The shaft of a 3000 rpm servo motor carries the rotor, drives the coupling and turns the encoder. Positions run from the mounting face, positive toward the machine: a 14 mm h6 end reaches +30, with a 5 × 5 × 20 mm key centred at +17 and an M5 thread. A 15 mm shaft seal touches between +2.5 and −4.5; a 15 mm bore bearing sits from −6.5 to −17.5 and is fitted from the machine end; a 12 mm bore bearing sits from −85 to −95. The rotor core, bored 18 mm with a 4 × 4 × 32 mm key, lies from −32 to −67 between two 4 mm rings bored 17.93 mm. The encoder's 1:10 taper is 9 mm wide at −101.3 and is drawn on by an M3 screw. Loads are 3.8 N m, 245 N sideways at +17 and 74 N axially, on 6,000 shafts a year.

Run-out matters more than strength here. I turn the shaft from C45 and grind every seat between the same two centres. The M5 and M3 threads lie behind the centre cones, so screws do not damage them. The M5 centre has an 8.1 mm mouth and a relief 5.3 mm wide and 4 mm deep, as DIN 332-D gives for M5, so its cone is 1.4 mm wide and 2.4 mm deep. A 6 mm mouth over a 5.2 mm relief would leave a cone only 0.4 mm wide and 0.7 mm deep, too narrow to keep the shaft true through turning and grinding.

Diameters fall both ways from a 21 mm collar at −26 to −28, which stops the first ring. The core slides on from the rear over a 17.97 mm seat; the rings, bored 0.04 mm under it, are shrunk on hot. The seat runs 3 mm past them. Toward the machine come a 19 mm shoulder, the 15.01 mm journal, the seal track and the 14 mm end.

The track must be hardened for the lip and is ground to 14.94 ± 0.02 mm, which the front bearing clears by 0.03 mm, so it passes without scratching it. A 14.8 mm track would give the bearing more room, but it is 0.09 mm under the smallest shaft a 15 mm seal is made for (h11, 14.89 mm), so the lip would press too lightly. The rear journal is 12.01 mm, and both bearings are pressed on.

At the front bearing's centre, 245 N × 29 mm = 7.1 N m bends the journal to 21 MPa, which is low for C45. The coupling's keyway is 3 mm deep and cut 0.03 mm under the key's width, so the key stays put.

The model, in OpenSCAD:

```openscad
/* Shaft. */

$fn = 96;

COVER_L = 30;
REAR_L = 12;
HOUSING_L = 77;
FRONT_L = 18;
HOUSING_Z = COVER_L + REAR_L;
FLANGE_Z = HOUSING_Z + HOUSING_L + FRONT_L;
LEAD_IN = 0.5;
EDGE_BREAK = 0.3;
TAP_DRILL = [[3, 2.5], [5, 4.2]];
DRILL_POINT = 140;
CENTRE_ANGLE = 60;
PILOT_H = 3;
SEAL_W = 7;
SEAL_FLOOR = PILOT_H - LEAD_IN - SEAL_W;
WEB_T = 3;
FRONT_BEARING = [15, 35, 11];  // 6202
REAR_BEARING = [12, 32, 10];  // 6201
FRONT_SEAT = -6.5;
CIRCLIP_AT = FRONT_SEAT - FRONT_BEARING[2];
RECESS_DEPTH = 5;
SEAT_DEPTH = 2;
SEAT_FLOOR = RECESS_DEPTH + SEAT_DEPTH;
REAR_FLOOR = SEAT_FLOOR + WEB_T;
WAVE_FITTED = 2;
SHEET_T = 0.5;
SHEETS = 70;
STACK = SHEET_T * SHEETS;
STACK_Z = HOUSING_Z + 28;
CORE_BORE = 18;
CORE_PLAY = 0.03;  // filled with retaining compound
CORE_SEAT_D = CORE_BORE - CORE_PLAY;
CORE_SEAT_SPARE = 3;
ROTOR_KEY_W = 4;
ROTOR_KEY_L = 32;
ROTOR_KEY_DEPTH = 2.5;
BALANCE_T = 4;
TETHER_T = 0.3;
TETHER_RISE = 4;
HUB_START = -3;
SEAT_Z = COVER_L + SEAT_FLOOR;
ENCODER_Z = SEAT_Z - TETHER_RISE - TETHER_T;
SHAFT_D = 14;
SHAFT_L = 30;
// within h11 for the seal, and 0.07 under the journal, so that the bearing passes without touching it
SEAL_TRACK_D = 14.94;
SEAL_TRACK_END = 3.5;
// DIN 6885 A
KEY_W = 5;
KEY_L = 20;
KEY_DEPTH = 3;
KEY_BACK = 3;
KEY_FIT = 0.03;  // P9 in the shaft
KEY_AT = SHAFT_L - KEY_BACK - KEY_L / 2;
// DIN 332-D: size, mouth, relief, relief depth, thread, drilled
DRIVE_CENTRE = [5, 8.1, 5.3, 4, 12.5, 16];
TAIL_CENTRE = [3, 5.3, 3.2, 2.6, 10, 12];
JOURNAL_PRESS = 0.01;  // m5
FRONT_SHOULDER_D = 19;
COLLAR_D = 21;
COLLAR_L = 2;
REAR_SHOULDER_D = 16;
TAIL_D = 11;
TAPER_D = 9;
TAPER = 1 / 10;
TAPER_L = 10;
COLLAR_AT = STACK_Z + STACK + BALANCE_T - FLANGE_Z;
CORE_SEAT_END = STACK_Z - BALANCE_T - CORE_SEAT_SPARE - FLANGE_Z;
ROTOR_KEY_AT = STACK_Z + STACK / 2 - FLANGE_Z;
REAR_BEARING_Z = COVER_L + REAR_FLOOR + WAVE_FITTED;
REAR_SHOULDER = REAR_BEARING_Z + REAR_BEARING[2] - FLANGE_Z;
REAR_JOURNAL_END = REAR_BEARING_Z - 1 - FLANGE_Z;
TAIL_END = ENCODER_Z - HUB_START - TAPER_L - FLANGE_Z;
eps = 0.01;

function lean(depth, angle) = abs(depth) * tan(angle);

// Half section of a blind tapped hole from z = 0 down, with its drill point.
module tapped_hole_section(size, thread, drilled) {
    core = lookup(size, TAP_DRILL) / 2;
    polygon([
        [0, 0], [size / 2, 0], [size / 2, -thread], [core, -thread],
        [core, -drilled], [0, -drilled - lean(core, 90 - DRILL_POINT / 2)]
    ]);
}

// Cone for the centres of lathe and grinder, with the thread set back behind it.
module centre_hole(centre) {
    mouth = centre[1];
    relief = centre[2];
    relief_depth = centre[3];
    rotate_extrude() {
        tapped_hole_section(centre[0], centre[4], centre[5]);
        polygon([
            [0, eps], [mouth / 2, eps], [mouth / 2, 0],
            [relief / 2, -lean((mouth - relief) / 2, 90 - CENTRE_ANGLE / 2)],
            [relief / 2, -relief_depth],
            [0, -relief_depth - lean(relief / 2, 90 - DRILL_POINT / 2)]
        ]);
    }
}

// From the tip to the collar.
function shaft_front_profile() =
    let (end = SHAFT_D / 2,
         track = SEAL_TRACK_D / 2,
         journal = (FRONT_BEARING[0] + JOURNAL_PRESS) / 2,
         shoulder = FRONT_SHOULDER_D / 2)
    [
        [end - LEAD_IN, SHAFT_L],
        [end, SHAFT_L - LEAD_IN],
        [end, SEAL_TRACK_END + 2 * LEAD_IN],
        [track, SEAL_TRACK_END],
        [track, SEAL_FLOOR - LEAD_IN],
        [journal, FRONT_SEAT + LEAD_IN],
        [journal, CIRCLIP_AT],
        [shoulder, CIRCLIP_AT],
        [shoulder, COLLAR_AT + COLLAR_L + 1],
        [COLLAR_D / 2, COLLAR_AT + COLLAR_L]
    ];

// From the collar to the tail.
function shaft_rear_profile() =
    let (small = (TAPER_D - TAPER * TAPER_L) / 2,
         run = TAPER_L + 2,
         journal = (REAR_BEARING[0] + JOURNAL_PRESS) / 2,
         core = CORE_SEAT_D / 2)
    [
        [COLLAR_D / 2, COLLAR_AT],
        [core, COLLAR_AT],
        [core, CORE_SEAT_END],
        [REAR_SHOULDER_D / 2, CORE_SEAT_END - 2],
        [REAR_SHOULDER_D / 2, REAR_SHOULDER],
        [journal, REAR_SHOULDER],
        [journal, REAR_JOURNAL_END + 1],
        [TAIL_D / 2, REAR_JOURNAL_END],
        [TAIL_D / 2, TAIL_END + run + 1],
        [small + TAPER * run / 2, TAIL_END + run],
        [small + TAPER * EDGE_BREAK / 2, TAIL_END + EDGE_BREAK],
        [small - EDGE_BREAK, TAIL_END]
    ];

// Round-ended keyway along Z, with its floor at x = floor_x.
module keyway(floor_x, at, width, length) {
    slot_w = width - KEY_FIT;
    translate([floor_x, 0, at])
        rotate([0, 90, 0])
            linear_extrude(width)
                hull()
                    for (side = [-1, 1])
                        translate([side * (length - slot_w) / 2, 0])
                            circle(d = slot_w);
}

module shaft() {
    difference() {
        rotate_extrude()
            polygon(concat(
                [[0, SHAFT_L]],
                shaft_front_profile(),
                shaft_rear_profile(),
                [[0, TAIL_END]]
            ));
        keyway(SHAFT_D / 2 - KEY_DEPTH, KEY_AT, KEY_W, KEY_L);
        keyway(CORE_SEAT_D / 2 - ROTOR_KEY_DEPTH, ROTOR_KEY_AT, ROTOR_KEY_W, ROTOR_KEY_L);
        translate([0, 0, SHAFT_L])
            centre_hole(DRIVE_CENTRE);
        translate([0, 0, TAIL_END])
            rotate([180, 0, 0])
                centre_hole(TAIL_CENTRE);
    }
}

shaft();
```
